Between the two frame plates of a small drone, 23 mm apart, a brace is needed above each landing leg, so that the leg's moment reaches both plates. With the datum on the lower plate's upper face, above the leg's mounting, and x outboard, four M2.5 screws pass down at (±8.5, ±14.5) into the leg's socket, and the upper plate offers two M2.5 screws from above at (−12.5, ±4.5). The worst landing brings 14.3 N·m, which loads the upper plate with about 580 N inward; arm roots leave 40 mm of free length fore and aft, a lead slot starts 19.6 mm inboard, and the yearly need is 200.

The upper screws sit inboard of the lower ones, so the 580 N wants a slanted strut. I make the brace a small triangle: a 26 × 38 × 6 mm foot, an upright 3 mm thick on the inboard side, and a strut that runs from the foot's outboard edge to the head. Landing pushes on the strut and pulls on the upright.

The strut takes about 700 N along its slope. At its thinnest, 4.6 mm by 17 mm, that is 9 MPa, well within PA12. The foot is the harder case: the 580 N, 23 mm up, tips the brace about the foot's outboard edge and pulls about 310 N on each inboard lower screw, 6 mm beside the frame. That would bend a strip of foot some 13 mm wide and 4 mm thick to about 54 MPa, and printed PA12 breaks at about 48 MPa. So the foot is 6 mm thick, which brings the stress down to 24 MPa. Through it and the 1.6 mm lower plate, 10 mm screws would reach only 2.4 mm into the socket's 4 mm inserts, so I ask the socket's designer for four M2.5 × 12, which fill them. The window between strut and upright saves mass and has 1.5 mm corner radii.

The strut frame is 17 mm wide, so the four lower screw heads stay open to a driver from above. The head is 9 mm long, with two 3.5 mm holes, 6 mm deep, for threaded inserts. Powder printing suits 200 a year and needs no supports in the window.

The part in build123d (millimetres):

```python
"""Leg stay."""

from build123d import *

ROOT_H = 23
FRAME_HOLE = 2.7  # M2.5 screws in brass inserts throughout
INSERT_HOLE, INSERT_L = 3.5, 4  # the catalogue hole of an M2.5 x 4 heat-set insert; its knurl is larger, and melts into the wall
SOCKET_FLANGE = (26, 38, 5)
SOCKET_SCREWS = [(x, y) for x in (-8.5, 8.5) for y in (-14.5, 14.5)]
STAY_FOOT, STAY_W, STAY_HEAD, STAY_SCREWS = 6, 17, (-17, -8), [(-12.5, -4.5), (-12.5, 4.5)]  # x from the socket's middle


def outline(points, plane=Plane.XY, corner=0):
    with BuildSketch(plane) as sketch:
        Polygon(*points, align=None)
        if corner:
            fillet(sketch.vertices(), corner)
    return sketch.sketch


def posts(d, z0, z1, at=((0, 0),), plane=Plane.XY, mode=Mode.ADD, bore=0):
    with BuildSketch(plane.offset(z0)) as sketch:
        with Locations(*at):
            Circle(d / 2)
            if bore:
                Circle(bore / 2, mode=Mode.SUBTRACT)
    extrude(sketch.sketch, z1 - z0, mode=mode)


def holes(d, z0, z1, at=((0, 0),), plane=Plane.XY):
    posts(d, z0, z1, at, plane, Mode.SUBTRACT)


def pads(size, z0, z1, at=((0, 0),), plane=Plane.XY, corner=0, mode=Mode.ADD):
    with BuildSketch(plane.offset(z0)) as sketch:
        with Locations(*at):
            RectangleRounded(*size[:2], corner) if corner else Rectangle(*size[:2])
    extrude(sketch.sketch, z1 - z0, mode=mode)


# It stands on the socket's screws and is screwed to the top plate, so that the leg's moment goes into both plates as push and pull
inner, outer = STAY_HEAD
toe = SOCKET_FLANGE[0] / 2
with BuildPart() as part:
    pads(SOCKET_FLANGE, 0, STAY_FOOT, corner=4)
    extrude(outline([(inner, 0), (toe, 0), (toe, STAY_FOOT + 1), (outer, ROOT_H), (inner, ROOT_H)], Plane.XZ), STAY_W / 2, both=True)
    window = [(inner + 3, STAY_FOOT), (toe - 5, STAY_FOOT), (outer - 1, ROOT_H - 7.5), (inner + 3, ROOT_H - 7.5)]
    extrude(outline(window, Plane.XZ, 1.5), STAY_W / 2, both=True, mode=Mode.SUBTRACT)
    holes(FRAME_HOLE + 0.2, 0, STAY_FOOT, SOCKET_SCREWS)
    holes(INSERT_HOLE, ROOT_H - INSERT_L - 2, ROOT_H, STAY_SCREWS)

result = part.part
```
